This piece holds a wheel's gear motor to the base of a 25 kg robot. Each robot has four, and one robot is built a year.

Datum: the gearbox axis, at the gearbox's front face.
- Gearbox: pilot 25 mm in diameter and 2.5 mm high; four M4 threads on a 35 mm circle, at 45 degrees to the vertical.
- Frame: a horizontal 25 mm square tube lies behind the plane of that face, its centre line 40.5 mm below the axis. It has two 5.5 mm through holes, 20 mm to each side. A key reaches them only from behind the tube.
- Wheel: its nearest part turns 10 mm in front of the face.
- Nothing may hang below the tube.

If the robot rocks on to two wheels, each carries 123 N, 28 mm in front of the face. Peak wheel torque is 4 N m.

The wheel hangs on the gearbox, so this plate must locate the pilot and resist tipping within 10 mm of room. I mill it from 6061-T6, 5 mm thick, which leaves 5 mm to the wheel. The gearbox screws are countersunk so that no head uses that gap.

The pilot hole is 25.1 mm. The two frame holes are tapped M5 in the plate, since the screws come from behind the tube and a nut could not be held beside the wheel.

The tipping moment is 123 N x 28 mm = 3.4 N m. Across the lower countersinks about 41 mm of width is left: 41 x 5² / 6 = 171 mm³, so 20 MPa. The 4 N m torque puts 100 N on each of two screws 40 mm apart.

The plate is 64 mm wide and ends level with the tube's underside. Its top corners are rounded to 14 mm.

The part in FreeCAD (millimetres):

```python
"""Motor plate."""

import math

import FreeCAD as App
import Part
from FreeCAD import Vector

Z = Vector(0, 0, 1)
SIDES = (1, -1)

TUBE = 25
CLEARANCE = {3: 3.4, 4: 4.5, 5: 5.5, 6: 6.6, 8: 9}
RAIL_Z = 22  # clearance under the rails
RAIL_MID = RAIL_Z + TUBE / 2
WHEEL_D = 150
MOTOR_PLATE_W, MOTOR_PLATE_T, MOTOR_BOLT = 64, 5, 20
WHEEL_MOTOR = (45, 48, 80, 16, 25, 35, 4, 10, 45)


def circle_of(place, d, count, start=0):
    angles = [math.radians(start + 360 * k / count) for k in range(count)]
    return [place + Vector(d / 2 * math.cos(a), d / 2 * math.sin(a), 0) for a in angles]


MOTOR_BOLTS = [Vector(s * MOTOR_BOLT, RAIL_MID - WHEEL_D / 2, -TUBE) for s in SIDES]  # from inside, where a key reaches them


def drill(piece, pattern, d, depth, way=-Z):
    """Holes under the fasteners of pattern, to depth below their heads, in piece."""
    return piece.cut([Part.makeCylinder(d / 2, depth, point, way) for point in pattern])


def sunk_head(size):
    return round(2.24 * size + 0.2, 2)


def countersink(piece, pattern, size, depth):
    """Seats for ISO 10642 heads, with their clearance holes."""
    piece = drill(piece, pattern, CLEARANCE[size], depth)
    head = sunk_head(size)
    return piece.cut([Part.makeCone(head / 2, 0.5, head / 2 - 0.5, point, -Z) for point in pattern])


def motor_seat(piece, motor, thick):
    """The pilot hole and countersunk screw holes of a gear motor whose face lies on z = 0."""
    piece = piece.cut(Part.makeCylinder(motor[4] / 2 + 0.05, 3 * thick, Vector(0, 0, -1.5 * thick)))
    return countersink(piece, circle_of(Vector(0, 0, thick), motor[5], 4, 45), motor[6], thick)


def round_corners(piece, y, radius):
    """Rounds the two upright edges of the plate that stand at y."""
    edges = [e for e in piece.Edges
             if abs(e.CenterOfMass.y - y) < 1e-4 and abs(e.CenterOfMass.z - MOTOR_PLATE_T / 2) < 1e-4]
    return piece.makeFillet(radius, edges)


half, bottom, top = MOTOR_PLATE_W / 2, RAIL_Z - WHEEL_D / 2, 26
plate = Part.makeBox(MOTOR_PLATE_W, top - bottom, MOTOR_PLATE_T, Vector(-half, bottom, 0))
plate = round_corners(plate, bottom, 3)
plate = round_corners(plate, top, 14)
plate = motor_seat(plate, WHEEL_MOTOR, MOTOR_PLATE_T)
plate = drill(plate, MOTOR_BOLTS, 5, TUBE + MOTOR_PLATE_T, Z)  # tapped

result = plate.removeSplitter()
Part.show(result)
```
